- Backs a contactor's copper cable lug when a fitter bends a stiff cable sideways.
- Place: on an insulating sleeve 12 mm across, between the lug's outer face and a steel pole plate. The free gap is 2.2 mm.
- The lug is 4 mm thick and has an open notch, 12.2 mm wide, round the sleeve.
- The plate gives flat backing to at least 10 mm from the sleeve's axis, all round.
- Load: 150 N sideways on the lug, 27 mm ahead of the axis. The lug's other end is brazed fast from 14 mm behind the axis.
- Lug and plate belong to the same live pole, so no insulation distance is asked here.
- It must not disturb the magnetic field between the pole plates.
- Indoor air, dusty, up to 40 °C, beside warm copper. Yearly need: 6,000.

Without support the lug could bend 2.2 mm before it met the plate, and its neck is soft copper. A flat ring 2 mm thick takes up all but 0.2 mm of that gap, which leaves just enough play for assembly.

The outside is 19 mm, so the ring supports the lug 9.5 mm ahead of the axis and still lies wholly on the plate. Taking the brazed end as the pivot, the ring's front edge sees about 150 N × 41 / 23.5 = 260 N. The lug bears on about half of its 167 mm², so the mean pressure is about 3 MPa; the front edge carries more, which a pull test must prove.

The 12.2 mm bore slides on the sleeve, which keeps the ring in place without any fixing.

Vulcanised fibre is not magnetic and does not scrape the copper. As a flat ring it is cut from sheet on a steel-rule die.

The part in FreeCAD (millimetres):

```python
"""Lug washer. Backs the front lug against a cable's side pull."""

import FreeCAD as App
import Part
from FreeCAD import Vector

FLANGE_BORE = 12.2
LUG_WASHER_D, LUG_WASHER_T = 19, 2

bore = FLANGE_BORE
outside = LUG_WASHER_D
height = LUG_WASHER_T

washer = Part.makeCylinder(outside / 2, height)
hole = Part.makeCylinder(bore / 2, height + 2, Vector(0, 0, -1))

result = washer.cut(hole)
Part.show(result)
```
